- Earths a plug to its cage on belly and flanks. Datum: x from the stop, z from the back, y from the centreline.
- Housing: flanks y = ±6.625, belly z = 8.35, relieved under the contacts' ends and, for the label, sunk to z = 8.25 from x = 9.5 to 35.75. Belly opening from x = 37.1, where the cheeks slope down toward the nose.
- Finished size 13.65 wide, belly z = 8.55. Cage inside: 14 x 8.95.
- Contact force 4 to 9 N a side, near the cage's mouth.
- Leave the belly free for a latch and the cage's tongue: 5.5 wide, to x = 9.5.
- Flank pockets 2.0 square, 0.5 deep, at x = 15 and 35.8, z = 3.85.
- A label, 25.2 x 10.6 x 0.05, starts at x = 10 and must lie below the belly surface.
- A spring band round the back has legs under the flanks, x = 6.1 to 9.7, to be joined to this part.
- Fitted from the belly; 400,000 a year.

The housing leaves 0.2 for the sheet, so the cover is a U of 0.2 stainless spring steel 301 from a progressive die, left unplated for welding. Its folds have an inside radius of 0.8.

Twelve fingers do the earthing: four on each flank, and two on each side of the belly notch. Slots along the folds free them at the corners. Their crests stand 0.45 out, 14.55 across, so a 14 cage presses each flank in by 0.275. With 3.7 from crease to crest and slits 1.5 longer, I expect about 7 N a flank and 6 N on the belly, to be tested. The tips turn inward so as not to catch.

Four lances, bent in by 13° and pointing to the belly, snap into the pockets. Spot welds to the back band's legs keep the walls from bowing. The label lies in an embossed recess 0.1 deep.

The part in CadQuery (millimetres):

```python
"""EMI cover. A folded sheet over belly and sides, whose fingers press on the cage."""

from math import cos, radians, sin
import cadquery as cq

body_h = 8.55
body_w = 13.65  # 13.55 +-0.25, taken over the middle so that the cheeks keep 0.6 under the cover
opening_x = 37.1
wall = 1
play = 0.15
sheet = 0.2
bend_r = 4 * sheet  # as tight as spring strip bends
cover_x, hem_z = (0.3, 41.7), 0.2
notch_l, notch_w = 9.5, 5.5  # room for the cage's spring tongue
crest_x, finger_root, slit_end = 0.9, 4.6, 6.1
side_fingers, belly_fingers, finger_gap, finger_rise = 4, 2, 0.3, 0.45  # 14.55 across the fingers (SFF-8432)
tip_drop = 0.2
lance_xs, lance_z, lance = (15, 35.8), 4, 1.7
lance_angle = 13
slot_xs, slot_z, slot_l, slot_w = (7.4, 14, 28), 5.7, 2, 0.7  # the first is clear of the fingers' roots
edge_slots, edge_slot_reach = ((0, 8.7), (12.8, 15.2), (26.8, 29.2)), bend_r + sheet
label_x = (10, 35.2)
label_w = 10.6
label_r = 0.8
label_sink = 0.1
cheek_x = 46
cheek_z = 7.1
sides = (1, -1)
half_w = body_w / 2
lid_top = body_h - sheet
bend_z = lid_top - bend_r
cheek_slope = (body_h - cheek_z) / (cheek_x - opening_x)
sink_x, sink_w, sink_r = (label_x[0] - play, label_x[1] + play), label_w + 2 * play, label_r + play


def finger_spans(start, end, count):
    pitch = (end - start + finger_gap) / count
    return [(start + k * pitch, start + (k + 1) * pitch - finger_gap) for k in range(count)]


def finger(face, workplane, width):
    """An EMI finger that rises from this outer face to a round crest, drawn in edge view."""
    outer = [(x, face + h) for x, h in ((slit_end, 0), (finger_root, 0), (crest_x, finger_rise), (cover_x[0], finger_rise - tip_drop))]
    inner = [(x, v - sheet) for x, v in outer]
    strip = workplane.polyline(outer + inner[::-1]).close().extrude(width)
    for corner, r in ((outer[2], bend_r + sheet), (inner[2], bend_r)):
        middle = workplane.plane.toWorldCoords((*corner, width / 2)).toTuple()
        strip = strip.edges(cq.selectors.NearestToPointSelector(middle)).fillet(r)
    return strip


def folded_block(inset):
    """The block within the folded sheet's outside, less inset, with its upper edges rounded."""
    return (
        cq.Workplane("XY", origin=(slit_end, 0, hem_z))
        .box(cover_x[1] - slit_end, 2 * (half_w - inset), body_h - hem_z - inset, centered=(False, True, False))
        .edges("|X and >Z")
        .fillet(bend_r + sheet - inset)
    )


def lance_tongue(x):
    """A lance bent in from the wall, with its tip up."""
    root, reach = lance_z - lance / 2, lance * sin(radians(lance_angle))
    tip = root + lance * cos(radians(lance_angle))
    return (
        cq.Workplane("YZ", origin=(x - lance / 2, 0, 0))
        .polyline([(half_w, root), (half_w - reach, tip), (half_w - sheet - reach, tip), (half_w - sheet, root)])
        .close()
        .extrude(lance)
    )


# the folded channel
cover = folded_block(0).cut(folded_block(sheet))

# it follows the cheeks beyond the belly opening
across = cq.Workplane("XZ", origin=(0, half_w, 0))
cover = cover.cut(
    across.polyline([
        (opening_x, body_h),
        (opening_x, bend_z - sheet),
        (cover_x[1], bend_z - sheet - cheek_slope * (cover_x[1] - opening_x)),
        (cover_x[1], body_h),
    ])
    .close()
    .extrude(body_w)
)
cover = cover.cut(
    cq.Workplane("XY", origin=(0, 0, bend_z))
    .box(notch_l, notch_w, wall, centered=(False, True, False))
    .edges("|Z")
    .fillet(sheet)
)
for x0, x1 in edge_slots:
    cover = cover.cut(
        cq.Workplane("XY", origin=(0, 0, body_h - edge_slot_reach))
        .pushPoints([(x0, s * half_w) for s in sides])
        .box(x1 - x0, 2 * edge_slot_reach, wall, centered=(False, True, False))
    )
cover = cover.cut(across.pushPoints([(x, slot_z) for x in slot_xs]).slot2D(slot_l, slot_w).extrude(body_w))

# the label's recess
sink = cq.Sketch().rect(sink_x[1] - sink_x[0], sink_w).vertices().fillet(sink_r)


def label_recess(face):
    return (
        cq.Workplane("XY", origin=((sink_x[0] + sink_x[1]) / 2, 0, face - label_sink))
        .placeSketch(sink)
        .extrude(label_sink, taper=-45)
    )


cover = cover.union(label_recess(lid_top)).cut(label_recess(body_h))

# lances that snap into the top shell
cover = cover.cut(across.pushPoints([(x, lance_z) for x in lance_xs]).rect(lance, lance).extrude(body_w))
springs = [lance_tongue(x) for x in lance_xs]

# EMI fingers
for z0, z1 in finger_spans(hem_z, body_h - edge_slot_reach, side_fingers):
    springs.append(finger(half_w, cq.Workplane("XY", origin=(0, 0, z0)), z1 - z0))
for y0, y1 in finger_spans(notch_w / 2, half_w - edge_slot_reach, belly_fingers):
    springs.append(finger(body_h, cq.Workplane("XZ", origin=(0, y1, 0)), y1 - y0))

for spring in springs:
    cover = cover.union(spring).union(spring.mirror("XZ"))

result = cover
```
